- Keeps a drive pinion from dropping off the lower end of an upright reducer shaft.
- The pinion's bore is 32 mm with a 0.3 mm chamfer, and its end face is flat out to the teeth, but for a keyway 10 mm wide that opens into it and reaches 19.3 mm from the axis. The shaft ends 1 mm inside the bore and has an M10 thread in its centre.
- The pinion has straight teeth, so there is no thrust: only its weight of 0.9 kg, jolts, and the pull of the M10 screw.
- Beside it runs the track's beam, 21 mm from the shaft's axis. It starts 2 mm below the pinion's end face.
- Oil, dust and some spatter.
- 200 a year.

This is a thick washer, and only its diameter and the screw's torque need thought. It has to overlap the pinion's end face beyond the 32.6 mm mouth of the bore, yet pass the beam 21 mm from the axis. At 38 mm diameter it bears on a ring about 2 mm wide, broken only by the keyway, and clears the beam by 2 mm. A standard M10 washer would fall inside the bore.

The shaft ends short of the pinion's face, so the screw pulls the plate against the pinion and not against the shaft. The plate spans that gap, which is why it is 5 mm of C45 and not sheet. Even so it can't take the screw's full pull: it yields right across at about 16 kN, and an M10 screw of class 12.9 at full torque pulls with about 50 kN and would dish it. The screw therefore goes in with only 10 N m, and with threadlocker. The program notes this, and the assembly drawing must say so too. That gives about 5 kN, which bends the plate to some 150 MPa on average and is ample for a pinion of 0.9 kg. The hole is 11 mm for the M10 screw.

It is turned from bar and parted off, with chamfers on both rims, then blackened against rust under the oil film.

The model, in FreeCAD:

```python
"""Retaining plate."""

import FreeCAD as App
import Part
from FreeCAD import Vector

LEAD = 0.5  # lead-in chamfers


def spun(profile):
    """A solid of revolution about z through the points (r, z)."""
    points = [Vector(r, 0, z) for r, z in profile]
    face = Part.Face(Part.makePolygon(points + points[:1]))
    return face.revolve(Vector(0, 0, 0), Vector(0, 0, 1), 360)


def stepped(*steps, lead=LEAD):
    """The outline (r, z) of a turned piece from its steps (diameter, from, to), with a chamfer at each end."""
    points = [(d / 2, z) for d, z0, z1 in steps for z in (z0, z1)]
    (r0, z0), (r1, z1) = points[0], points[-1]
    return [(r0 - lead, z0), (r0, z0 + abs(lead)), *points[1:-1], (r1, z1 - abs(lead)), (r1 - lead, z1)]


def bored(*steps):
    return stepped(*steps, lead=-0.3)


def turned_ring(outside, inside):
    return spun(outside + inside[::-1])


# Its M10 screw goes in with 10 N m and threadlocker; at full torque it would dish the plate.
RETAINER = stepped((38, -5, 0)), bored((11, -5, 0))

result = turned_ring(*RETAINER)
Part.show(result)
```
